This saddle sits over the middle phalanx of a finger in a therapy exoskeleton. It links the saddles before and behind it, and a push link bends it. 450 a year, three per hand.

Datum: the middle joint's axis; x to the fingertip, z up, in mm.

- Finger: 20 wide at the middle joint and 17 at the end joint at x 22.7. Its palm side stays free.
- Rear saddle: arms 25.2 apart inside. Its joint bushes are clamped inward by M2 countersunk screws, which reach 1.25 past the bush.
- Front saddle: arms 22.0 wide outside, at the end joint. Its bushes are 4.46 in diameter and 1.5 long.
- Push link: 4 thick, on a 3 mm pin at (-0.8, 18.3), loaded with 35 N.
- A cushioned cuff lies under the saddle, held by a cable tie 1.8 wide.

Nesting sets the width. Behind there is 25.2 mm between arms and in front an arm pair 22.0 mm wide, so this saddle is 25.0 mm outside and 22.2 mm inside. That leaves 0.1 mm a side at both joints, walls of 1.4 mm, and room for a 20 mm finger.

At the middle joint the wall is tapped M2. The screw's 1.25 mm ends inside it, so nothing touches the finger. At the end joint a 4.5 mm reamed bore runs on the front saddle's bush with 0.04 mm of play.

The bridge spans only x 4 to 13, where the cable tie goes round it. Two ears, each 1.9 mm thick, rise from it and lean back to the push link's pin. The 4.2 mm between them takes both the link and, lower down, the tie.

It is milled from 6061, since arch, ears and joint bores must keep their places in one piece.

CAD program (build123d, mm):

```python
"""Second cradle. Saddle on the middle phalanx, with ears for the coupler and arms to the end joint."""

import math
from typing import NamedTuple
from build123d import *

PIN = 3.0  # reamed H7
M2 = 2.0
EYE = 2.7  # radius of a link's eye
SMALL_EYE = 2.1  # round a spring pin
BLEND = 2.1
SLOT = 4.2
UPPER_W = 8.0
CRADLE_WALL, CRADLE_STEP, CRADLE_STRAIGHT, LOBE = 1.4, 1.5, 4.0, 3.5
BRIDGE_FRONT = -5.3
TIP_BRIDGE = (2.5, 10.5)
JOINT_BORE = 4.5
RIB_FRONT = -7.6
THUMB_BRIDGE = (5.5, 14.3)
BRIDGE_T = 1.8
STRAP_W = 10.0


class Size(NamedTuple):
    """A set of cradles: half width of the first, heights of the three roofs inside, and the dowels that hold the beam."""

    half: float
    roofs: tuple
    dowels: tuple
    bridge_end: float
    cuff_start: float
    strap: float


LARGE = Size(14.0, (10.8, 9.3, 8.3), (-12.0, RIB_FRONT), 13.0, -30.0, STRAP_W)


class Digit(NamedTuple):
    """Pivots of one linkage, as (forward, up) from the front end of its actuator's tube, the thumb's from a point behind and below it.

    Base, lever, beam and guide link make a four-bar that turns the first cradle about the wearer's knuckle, to under 4 mm."""

    tail: tuple  # the actuator's rear eye
    rod: tuple
    nose: tuple  # the lever on the base
    knuckle: tuple  # the beam on the lever
    guide_foot: tuple  # the guide link on the base
    guide_head: tuple  # and on the beam
    belly: tuple  # corners of the beam's tail, from the lever to its fork
    back: tuple
    top: tuple  # the upper link or the stay on the lever
    ears: tuple  # the coupler or the stay on the second cradle
    pip: tuple
    slope: float  # of the first phalanx
    tip_slope: float  # of the last
    stroke: float  # to where the lever lands on the base's head; the controller stays 0.3 short
    size: Size
    knee: tuple = ()  # where the lever's neck meets its cheeks
    hub: tuple = ()  # the upper link's front
    foot: tuple = ()  # the rocker on the beam
    dip: tuple = ()
    tip: tuple = ()  # the rails on the third cradle
    offset: float = 0  # of the finger from its actuator
    crank: tuple = ()  # rear and front of the beam's cross piece there, from the guide link's pin
    slot: float = 7.5  # how far that link's slot in the beam reaches forward


LONG = Digit(tail=(-74.5, 0), rod=(7.5, 0), nose=(18, -5.5), knuckle=(3.9, 5.5), guide_foot=(25.7, -8.9), guide_head=(17.4, 2.8),
             belly=((12.5, 0.6, 3), (21.5, -1.8, 5), (29.5, -6.3, 5), (40, -10)), back=((11.5, 9, 5), (25, 2.2, 5), (30, -1.5, 6), (45, -6)),
             top=(-6.4, 19.9), knee=(-0.3, 10.8), hub=(31.8, 1.7), foot=(40.4, -7.9), ears=(60.7, -0.1),
             pip=(62.9, -18.3), dip=(85.5, -16.6), tip=(90.3, -3.4), slope=10, tip_slope=5, stroke=20, size=LARGE)


def polar(length, angle, about=(0, 0)):
    return about[0] + length * math.cos(math.radians(angle)), about[1] + length * math.sin(math.radians(angle))


def heading(a, b):
    return math.degrees(math.atan2(b[1] - a[1], b[0] - a[0]))


def seen(point, origin, angle):
    """The point in a link's own coordinates."""
    return polar(math.dist(origin, point), heading(origin, point) - angle)


def disc(at, radius):
    return Face(Wire.make_circle(radius, Plane((at[0], at[1], 0))))


def outline(*corners):
    """A polygon; a corner (x, y, r) is rounded."""
    runs = []
    for k, corner in enumerate(corners):
        here = Vector(*corner[:2])
        if len(corner) == 2:
            runs.append([here])
            continue
        back, on = ((Vector(*c[:2]) - here).normalized() for c in (corners[k - 1], corners[(k + 1) % len(corners)]))
        half, radius = math.acos(back.dot(on)) / 2, corner[2]
        reach = radius / math.tan(half)
        runs.append([here + back * reach, here + (back + on).normalized() * (radius / math.sin(half) - radius), here + on * reach])
    edges = []
    for run, after in zip(runs, runs[1:] + runs[:1]):
        if len(run) == 3:
            edges.append(Edge.make_three_point_arc(*run))
        if (after[0] - run[-1]).length > 1e-6:
            edges.append(Edge.make_line(run[-1], after[0]))
    face = Face(Wire(edges))
    return face if face.normal_at().Z > 0 else -face


def symmetric(*corners):
    """The corners on one side of a section, followed by their mirror images."""
    return [*corners, *((-c[0], *c[1:]) for c in corners[::-1])]


def horn(start, at, radius, end):
    """Corners that run anticlockwise from one point, round an eye, to another."""
    out, home = (heading(p, at) + side * math.degrees(math.asin(radius / math.dist(p, at))) for p, side in ((start, -1), (end, 1)))
    turn = (home + 180 - out) % 360
    tips = [(*polar(radius / math.cos(math.radians(turn / 4)), out - 90 + turn * share, at), radius) for share in (0.25, 0.75)]
    return [(*start, BLEND), *tips, (*end, BLEND)]


def across(face, y0, y1, mode=Mode.ADD):
    """A side view (x, z), extruded from y0 to y1."""
    return extrude(Plane.XZ.offset(-y1) * face, y1 - y0, dir=(0, -1, 0), mode=mode)


def forward(face, x0, x1, mode=Mode.ADD):
    """A section (y, z), extruded from x0 to x1."""
    return extrude(Plane.YZ.offset(x0) * face, x1 - x0, dir=(1, 0, 0), mode=mode)


def cross_holes(diameter, *points):
    for point in points:
        across(disc(point, diameter / 2), -50, 50, Mode.SUBTRACT)


def second_slope(digit):
    return heading(digit.pip, digit.dip) if digit.dip else digit.tip_slope


def arch(size, k):
    """Half width outside and inside, and the heights of roof and back, of the cradle k (0, 1, 2)."""
    half, roof = size.half - k * CRADLE_STEP, size.roofs[k]
    return half, half - CRADLE_WALL, roof, roof + BRIDGE_T


def bridge(digit, k):
    """Rear and front of the bridge over the phalanx k."""
    if k == 0:
        return LARGE.dowels[0] - SMALL_EYE, BRIDGE_FRONT
    return TIP_BRIDGE if k == 2 else (LOBE + 0.5, digit.size.bridge_end) if digit.dip else THUMB_BRIDGE


def arch_section(size, k, *flank):
    """A cradle seen from the fingertip; the flank runs from its side wall up and in toward the middle."""
    half, inside, roof, _ = arch(size, k)
    return outline(*symmetric((inside, roof, roof - CRADLE_STRAIGHT), (inside, -5), (half, -5), *flank))


digit = LONG

half, _, roof, back = arch(digit.size, 1)
ears, rear, front = seen(digit.ears, digit.pip, second_slope(digit)), *bridge(digit, 1)
length, top = math.dist(digit.pip, digit.dip), ears[1] + EYE + 1
arms = ((length + LOBE, -LOBE, LOBE), (length + LOBE, LOBE, LOBE), (front, LOBE, BLEND))
section = arch_section(digit.size, 1, (half, roof - 0.2, roof - 3.5), (UPPER_W / 2, back + 0.5, BLEND),
                       (UPPER_W / 2, top), (SLOT / 2, top), (SLOT / 2, back - 0.2, SLOT / 2 - 0.05))
with BuildPart() as part:
    forward(section, -LOBE - 2, length + LOBE + 1)
    across(outline((-LOBE, LOBE, LOBE), (-LOBE, -LOBE, LOBE), *arms, *horn((front, back), ears, EYE, (rear, back + 1)), (rear, LOBE, 2.6)),
           -half, half, Mode.INTERSECT)
    cross_holes(M2, (0, 0))
    cross_holes(PIN, ears)
    cross_holes(JOINT_BORE, (length, 0))

result = part.part
```
